To empty a gas grill's grease cup the user takes hold of this part, lifts the cup's front 2 mm over a catch and draws it out; full, the cup weighs 6 N. The cup is a 1 mm steel pan, 114 mm wide and 24 mm high, and it slides through a window 117 mm wide in a housing whose front face is level with the cup's front when the cup is home. Nothing else stops the cup from going in too far, so this part must. The table is 21 mm below the cup's base, the part gets warm and greasy, and 15,000 are made a year.

The stop settles the width. The pull is 134 mm wide, so an ear at each side overlaps the housing by 8.5 mm and stops the cup flush.

It is stamped and bent from 1 mm 304 stainless in a progressive die. A tab of 96 x 10 mm turns up against the cup's front for spot welds. The blank is cut away beside the tab's bend, so the ears stay flat and their rear edges meet the housing squarely.

The shelf stands 10 mm out from the cup. From there a lip turns down by 55 degrees, which gives fingers an edge to hook behind and stiffens the shelf. Its ends are cut back at a slant and its corners rounded to 3 mm, because bare fingers meet them. Tumbling removes the burr. The ears' rear corners are rounded to 3 mm too, because they stand out 10 mm beyond the cup's sides, where square ones could scratch the hand that carries it; 5.5 mm of each ear's straight edge still bears on the housing.

The part in FreeCAD (millimetres):

```python
"""Cup pull. y = 0 is the cup's front, z = 0 the shelf's underside, 14 mm above the cup's base; the ears stop against the housing."""

import FreeCAD as App
import Part
from FreeCAD import Vector
from math import cos, radians, sin, tan

T = 1
RELIEF = 0.5  # straight metal that sets a bend free of its neighbours
SETBACK = 2 * T + RELIEF  # from a flange's outer face to the edge of its plate
CORNER = 3  # free corners
PULL_W = 134
PULL_D = 10
PULL_TAB = (96, 10)
PULL_LIP = 10
PULL_ANGLE = 55
X = Vector(1, 0, 0)
Y = Vector(0, 1, 0)
Z = Vector(0, 0, 1)


def upright_edges(shape, y):
    """The edges along z that stand at y."""
    return [
        e
        for e in shape.Edges
        if all(abs(v.Y - y) < 1e-6 for v in e.Vertexes)
        and abs(e.Vertexes[0].Z - e.Vertexes[-1].Z) > T / 2
    ]


def flange(middle, inward, up, length, height, mitre=0, corner=CORNER, angle=90):
    """A flange on a plate's edge. middle lies where their outer faces would meet; inward points into the plate."""
    bend = 2 * T * tan(radians(angle / 2))
    root = bend + RELIEF
    c, s = cos(radians(angle)), sin(radians(angle))
    cm, sm = cos(radians(angle / 2)), sin(radians(angle / 2))
    half = length / 2

    a = Vector(-half, root, 0)
    b = Vector(-half, bend, 0)
    outer = Vector(-half, bend - 2 * T * sm, 2 * T - 2 * T * cm)
    d = Vector(-half, -c * bend, s * bend)
    e = Vector(-half, -c * root, s * root)
    f = Vector(-half, -c * root + s * T, s * root + c * T)
    g = Vector(-half, -c * bend + s * T, s * bend + c * T)
    inner = Vector(-half, bend - T * sm, 2 * T - T * cm)
    h = Vector(-half, bend, T)
    i = Vector(-half, root, T)
    profile = Part.Wire([
        Part.LineSegment(a, b).toShape(),
        Part.Arc(b, outer, d).toShape(),
        Part.LineSegment(d, e).toShape(),
        Part.LineSegment(e, f).toShape(),
        Part.LineSegment(f, g).toShape(),
        Part.Arc(g, inner, h).toShape(),
        Part.LineSegment(h, i).toShape(),
        Part.LineSegment(i, a).toShape(),
    ])
    leaf = Part.Face(profile).extrude(Vector(length, 0, 0))

    # drawn flat, then folded up about the x axis
    outline = Part.makePolygon([
        Vector(-half, root, -T),
        Vector(half, root, -T),
        Vector(half - mitre, height, -T),
        Vector(mitre - half, height, -T),
        Vector(-half, root, -T),
    ])
    face = Part.Face(outline).extrude(Vector(0, 0, T))
    face = face.makeFillet(corner, upright_edges(face, height))
    face.rotate(Vector(0, 0, 0), X, 180 - angle)
    leaf = leaf.fuse(face)

    leaf.Placement = App.Placement(middle, App.Rotation(inward.cross(up), inward, up, "ZXY"))
    return leaf


lip_root = 2 * T * tan(radians(PULL_ANGLE / 2)) + RELIEF
plate_d = PULL_D - lip_root
pull = Part.makeBox(PULL_W, plate_d, T, Vector(-PULL_W / 2, -plate_d, 0))
pull = pull.makeFillet(CORNER, upright_edges(pull, 0))  # the ears' rear corners, which bare hands meet
notch_w = PULL_TAB[0] + 4 * T
pull = pull.cut(Part.makeBox(notch_w, 2 * SETBACK, T, Vector(-notch_w / 2, -SETBACK, 0)))
pull = pull.multiFuse([
    flange(Vector(0, 0, 0), -Y, Z, *PULL_TAB),
    flange(Vector(0, -PULL_D, T), Y, -Z, PULL_W, PULL_LIP, mitre=PULL_LIP, angle=PULL_ANGLE),
])

result = pull.removeSplitter()
Part.show(result)
```
